Datum: the waist axis and the foot's underside, x to the front.
- Fixed foot of a robot arm; 400 a year.
- Stand: six M12 at (110, ±141), (170, ±108), (−98, ±141); 10 mm dowels at (72, 150) and (−68, −150). Any arm must fit any stand.
- Waist reducer: face at z 115, 150 mm hub, nine M10 on 125 from below.
- Cable tube on the axis: 50 mm, three M4 on 66.
- Turning disc above, at z 189 where it is lowest; its stop lug sweeps to radius 129.
- Stop rocker: 16 mm pin along x at z 92, rocker at x 122; buffers press at y ±76.
- Socket panel: 192 × 177 mm at x −275, six M5.
- Zero block: z 112, dowel at (158, 46), two M6.
- Inside: earth bar and cable clip.
- Collar: two M6 screw plugs at z 126, at −9° and −79° from x.
- Peak loads: 2,100 N m tilting, 1,225 N m twisting; a run into the stop puts about 220 J into one buffer. Coolant runs down it.

This is a stiff hollow drum with many faces at different levels, so I cast it in iron. Sand suits 400 a year, and two cores form the inside: one under the deck, one in the collar.

The drum is 300 mm across. Its wall is 10 mm at the foot and about 8 mm at the top of the room, because of the draft. The deck under the reducer is 16 mm thick and the foot 28 mm. A collar rises to z 186, 3 mm under the turning disc, and shields the reducer and the stop. Six 8 mm holes drain it.

Two faces on top carry 2.5 mm of stock for machining. As cast, the collar's rim and the disc could together be off by 3 mm or more, which uses up the 3 mm between them, so the rim is turned to z 186 along with the reducer's face. Only the disc's own error, about half of that, still comes off the gap. On a rough seat the zero block tilts and its gauge pin binds, so a pad under it is milled flat at z 112 round (164, 46), 27 mm along x and 62 mm along y.

The rocker hangs between two cast cheeks, and solid blocks behind y ±76 take its buffers.

One dowel gets a 10 mm reamed hole. The other gets a slot, 10.1 mm wide, that points at the first and leaves 0.5 mm each way, so spacing errors between stands don't matter. The panel's face and the collar have chamfered rims, since hands meet those edges.

The model, in CadQuery:

```python
"""Base."""

import math
import cadquery as cq


def circle_of(pcd, count, first=0):
    angles = [math.radians(first + 360 * k / count) for k in range(count)]
    return [(pcd / 2 * math.cos(a), pcd / 2 * math.sin(a)) for a in angles]


def draft_at(height):
    """How far a cast wall has leant in at this height over the parting."""
    return height * math.tan(math.radians(DRAFT))


PITCH = {4: 0.7, 5: 0.8, 6: 1}
CLEARANCE = {10: 11, 12: 13.5}
DRAFT, BLEND, STOCK, FACE_RISE, LEAD_IN = 1, 3, 2.5, 8, 0.5
EDGE_BREAK, EDGE_ASIDE = 0.5, 1  # the chamfer on a cut edge that a hand meets, and how far the cutter's point runs beside that edge
J1_HUB, J1_BOLTS = 150, circle_of(125, 9)
O_GROOVE_W = 2.7
O_GROOVE_DEPTH = 1.6
SEAL_50_BORE = 50
FOOT = [(190, -125), (190, 125), (155, 160), (-125, 160), (-160, 125), (-160, -125), (-125, -160), (155, -160)]
FOOT_T, DRUM_D, DRUM_H, COLLAR_D, COLLAR_H, BASE_REAR, BASE_DECK = 28, 300, 118, 288, 186, -275, 115
DECK_UNDER, BASE_CEILING, COLLAR_BORE, BOLT_FACE = 99, 102, 269, 1.5
BASE_BOLTS = [(x, s * y) for x, y in ((110, 141), (170, 108), (-98, 141)) for s in (1, -1)]
BASE_DOWELS = [(72, 150), (-68, -150)]
DOWEL_SLOT_W, DOWEL_SLOT_ROOM = 10.1, 0.5
DOWEL_SLOT_ANGLE = math.degrees(math.atan2(BASE_DOWELS[0][1] - BASE_DOWELS[1][1], BASE_DOWELS[0][0] - BASE_DOWELS[1][0]))
ROCKER_X = 122
ROCKER_T = 16
ROCKER_Z = 92
ROCKER_PIN_D, ROCKER_PIN_L = 16, 90
BASE_FRONT, FRONT_ROOM = 184, 76
COLLAR_PLUG_ANGLES = (-9, -79)
BASE_CLIP, BASE_CLIP_Z = (-98, 14), 36
EARTH_BAR_X = -210
EARTH_BAR_Z = 148
EARTH_BAR_SCREWS = [(-38, EARTH_BAR_Z), (38, EARTH_BAR_Z)]
CONNECTOR_BOX_HALF, CONNECTOR_BOX_H = 101, 185
PANEL_FACE = [(s * (CONNECTOR_BOX_HALF - draft_at(z + STOCK)), z) for s in (1, -1) for z in (0, CONNECTOR_BOX_H)[::s]]
PANEL_SCREWS = [(y, z) for y in (-87, 87) for z in (14, 92, 171)]
MARK_AT = (164, 46)
MARK_Z = 112
MARK_SCREWS = [(MARK_AT[0], MARK_AT[1] - 16), (MARK_AT[0], MARK_AT[1] + 16)]
MARK_FLAT = (27, 62)  # milled for the zero block, and 1 wider than it all round
ZERO_PIN = (158, MARK_AT[1])  # a gauge pin of 6 drops through the turret's disc into the zero block when the waist stands at zero
TUBE_SCREWS, BASE_DRAINS = circle_of(66, 3), circle_of(236, 6, 30)


def level(axis, at):
    return cq.Workplane({"X": "YZ", "Z": "XY"}[axis]).workplane(offset=at)


def oblong(u0, u1, v0, v1, radius=0):
    sketch = cq.Sketch().push([((u0 + u1) / 2, (v0 + v1) / 2)]).rect(u1 - u0, v1 - v0).reset()
    return sketch.vertices().fillet(radius).reset() if radius else sketch


def prism(axis, start, end, sketch):
    return level(axis, start).placeSketch(sketch).extrude(end - start)


def rods(axis, start, end, d, points=((0, 0),)):
    return level(axis, start).pushPoints(list(points)).circle(d / 2).extrude(end - start)


def spun(corners):
    """An outline of (radius, level) revolved about Z."""
    return cq.Workplane("XZ").polyline(corners).close().revolve(360, (0, 0), (0, 1))


def drafted(top, sketch, edge):
    """A prism that narrows from the parting, with a round edge at its end."""
    return level("Z", -STOCK).placeSketch(sketch).extrude(top + STOCK, taper=DRAFT).faces(">Z").edges().fillet(edge)


def drafted_round(top, d, edge):
    r = d / 2
    cone = spun([(0, -STOCK), (r, -STOCK), (r - draft_at(top + STOCK), top), (0, top)])
    return cone.faces(">Z").edges().fillet(edge)


def blend(casting, boss):
    """Adds a boss to a casting, with a fillet round its foot."""

    def at_foot(edge):
        middle = cq.Vertex.makeVertex(*edge.positionAt(0.5).toTuple())
        return all(middle.distance(body.val()) < 0.005 for body in (casting, boss))

    return casting.union(boss).edges().filter(at_foot).fillet(BLEND)


def inward(side):
    return 1 if side[0] == "-" else -1


def tapped(side, top, size, points, depth=None):
    way, depth = inward(side), depth or 2 * size
    drill = round(size - PITCH[size] + 0.01, 1)
    thread = rods(side[1], top, top + way * depth, size, points)
    return rods(side[1], top, top + way * (depth + 4 * PITCH[size]), drill, points).union(thread)


def reamed(side, top, depth, d, point):
    way = inward(side)
    hole = rods(side[1], top, top + way * depth, d, [point])
    return rods(side[1], top, top + way * (depth + 1), d - 0.2, [point]).union(hole)


def bored(side, top, bottom, d):
    """An H7 bore with a lead-in."""
    r = d / 2
    return spun([(0, top), (r + LEAD_IN, top), (r, top + inward(side) * LEAD_IN), (r, bottom), (0, bottom)])


# the casting's outside
skin = drafted(FOOT_T, cq.Sketch().polygon(FOOT + FOOT[:1]).vertices().fillet(4).reset(), 2)
skin = blend(skin, drafted_round(DRUM_H, DRUM_D, 5))
skin = skin.union(drafted_round(COLLAR_H + STOCK, COLLAR_D, 2))
skin = blend(skin, drafted(MARK_Z, oblong(60, BASE_FRONT, -86, 86, 12), 4))  # front block
skin = skin.union(drafted(128, oblong(-240, -90, -98, 98, 12), 6))  # cable tunnel
skin = blend(skin, drafted(CONNECTOR_BOX_H, oblong(BASE_REAR - 5.5, -192, -CONNECTOR_BOX_HALF, CONNECTOR_BOX_HALF, 7), 3))
for angle, reach in ((42, 204), (-42, 204), (139, 190), (-139, 190)):
    rib = drafted(106, oblong(120, reach, -13, 13, 8), 4)
    skin = skin.union(rib.rotate((0, 0, 0), (0, 0, 1), angle))  # corner ribs
pad = (
    cq.Workplane("XY", origin=(*MARK_AT, MARK_Z - STOCK))
    .rect(MARK_FLAT[0] - 1, MARK_FLAT[1] - 1)
    .extrude(2 * STOCK, taper=DRAFT)
)
skin = skin.union(pad)  # pad for the zero block, with its stock

# the rooms inside
collar_room = (
    cq.Workplane("XZ")
    .moveTo(0, 90)
    .lineTo(22, 90)
    .lineTo(22, 119)
    .lineTo(84, 119)
    .lineTo(88, 114)
    .lineTo(COLLAR_BORE / 2 - 4, 114)
    .tangentArcPoint((4, 4))
    .lineTo(COLLAR_BORE / 2, 215)
    .lineTo(0, 215)
    .close()
    .revolve(360, (0, 0), (0, 1))
)
cheeks = cq.Sketch().polygon([(-34, 106), (0, ROCKER_Z - 28), (34, 106), (-34, 106)]).vertices("<Y").fillet(18).reset()
room = (
    rods("Z", -30, BASE_CEILING, 280)
    .union(prism("Z", -30, BASE_CEILING, oblong(60, BASE_FRONT - 10, -FRONT_ROOM, FRONT_ROOM, 8)))
    .union(prism("Z", 8, BASE_CEILING, oblong(-230, -60, -88, 88, 8)))
    .union(prism("Z", 8, 120, oblong(-230, -152, -88, 88, 8)))
    .union(prism("Z", 8, 178, oblong(BASE_REAR + 14, -202, -91, 91, 8)))
    .union(prism("X", BASE_REAR - 35, -230, oblong(-79, 79, 12, 170, 8)))
    .cut(rods("Z", DECK_UNDER - STOCK, 110, 150))  # deck boss
    .cut(rods("Z", BASE_CLIP_Z, 110, 20, [BASE_CLIP]))
    .cut(prism("Z", 94, 110, oblong(154, 180, 20, 80, 4)))  # under the zero block
    .union(collar_room)
    .cut(prism("X", ROCKER_X - 32, ROCKER_X + 24, cheeks))  # cheeks of the rocker
    .union(prism("Z", 60, 122, oblong(ROCKER_X - ROCKER_T / 2 - 1, ROCKER_X + ROCKER_T / 2 + 1, -29, 29, 2)))
)
for s in (1, -1):  # what its buffers press on
    room = room.cut(
        cq.Workplane("XZ")
        .workplane(offset=s * FRONT_ROOM)
        .placeSketch(oblong(ROCKER_X - 26, ROCKER_X + 26, 4, 62, 8))
        .extrude(s * (110 - FRONT_ROOM))
    )
room = room.cut(rods("X", EARTH_BAR_X - STOCK, -198, 18, EARTH_BAR_SCREWS))

part = skin.cut(room)

# from below
dowel_slot = (
    cq.Workplane("XY")
    .pushPoints(BASE_DOWELS[1:])
    .slot2D(2 * DOWEL_SLOT_ROOM + DOWEL_SLOT_W, DOWEL_SLOT_W, DOWEL_SLOT_ANGLE)
    .extrude(14)
)
part = (
    part.cut(prism("Z", -FACE_RISE, 0, oblong(-290, 195, -165, 165)))  # underside
    .cut(rods("Z", DECK_UNDER - FACE_RISE, DECK_UNDER, 152))  # deck underside
    .cut(rods("Z", DECK_UNDER, BASE_DECK, CLEARANCE[10], J1_BOLTS))  # reducer bolts
    .cut(tapped("-Z", DECK_UNDER, 4, TUBE_SCREWS))  # cable tube screws
    .cut(rods("Z", BASE_CEILING - 1, BASE_CEILING + 13, 8, BASE_DRAINS))  # drain holes
    .cut(tapped("-Z", BASE_CLIP_Z, 6, [BASE_CLIP]))  # clip screw
    .cut(rods("Z", 0, FOOT_T, CLEARANCE[12], BASE_BOLTS))  # foot bolts
    .cut(reamed("-Z", 0, 14, 10, BASE_DOWELS[0]))  # dowel
    .cut(dowel_slot)
    .cut(bored("-Z", DECK_UNDER, BASE_DECK + 4, SEAL_50_BORE))  # cable tube bore
    .cut(rods("Z", DECK_UNDER + 10, DECK_UNDER + 10 + O_GROOVE_W, SEAL_50_BORE + 2 * O_GROOVE_DEPTH))  # O-ring groove
)

# from above
rim_r = COLLAR_D / 2 - draft_at(COLLAR_H + STOCK)
rim_depth = EDGE_BREAK + EDGE_ASIDE
collar_rim = spun([
    (rim_r - EDGE_BREAK, COLLAR_H),
    (rim_r + EDGE_ASIDE, COLLAR_H - rim_depth),
    (rim_r + EDGE_ASIDE + rim_depth, COLLAR_H),
])
zero_block_seat = cq.Workplane("XY", origin=(*MARK_AT, MARK_Z)).rect(*MARK_FLAT).extrude(FACE_RISE)
part = (
    part.cut(rods("Z", COLLAR_H, COLLAR_H + FACE_RISE, COLLAR_D + 4))  # turned along with the reducer's face
    .cut(collar_rim)
    .cut(bored("+Z", BASE_DECK + 4, BASE_DECK, J1_HUB))  # reducer pilot
    .cut(rods("Z", FOOT_T - BOLT_FACE, FOOT_T - BOLT_FACE + FACE_RISE, 22, BASE_BOLTS))  # foot bolt faces
    .cut(zero_block_seat)
    .cut(reamed("+Z", MARK_Z, 7, 6, ZERO_PIN))  # zero block dowel
    .cut(tapped("+Z", MARK_Z, 6, MARK_SCREWS))  # zero block screws
)

# from the front and the rear
panel = cq.Workplane("YZ", origin=(BASE_REAR, 0, 0)).polyline(PANEL_FACE).close()
panel_rim = (
    panel.offset2D(2 * EDGE_ASIDE, "intersection")
    .extrude(rim_depth)
    .cut(
        cq.Workplane("YZ", origin=(BASE_REAR, 0, 0))
        .polyline(PANEL_FACE)
        .close()
        .offset2D(EDGE_ASIDE, "intersection")
        .extrude(2 * rim_depth)
        .faces("<X")
        .chamfer(rim_depth)
    )
)
part = (
    part.cut(reamed("+X", BASE_FRONT, ROCKER_PIN_L + 5, ROCKER_PIN_D - 0.02, (0, ROCKER_Z)))  # rocker pin, P7
    .cut(prism("X", BASE_REAR - FACE_RISE, BASE_REAR, oblong(-105, 105, -5, 190)))  # panel face
    .cut(panel_rim)
    .cut(tapped("-X", BASE_REAR, 5, PANEL_SCREWS))  # panel screws
    .cut(rods("X", EARTH_BAR_X - FACE_RISE, EARTH_BAR_X, 20, EARTH_BAR_SCREWS))  # earth bar seats
    .cut(tapped("-X", EARTH_BAR_X, 5, EARTH_BAR_SCREWS, 8))  # earth bar screws
)

# plugs round the collar
collar_plug = tapped("+X", COLLAR_D / 2 - 2, 6, [(0, 126)], 8)
for angle in COLLAR_PLUG_ANGLES:
    part = part.cut(collar_plug.rotate((0, 0, 0), (0, 0, 1), angle))

result = part
```
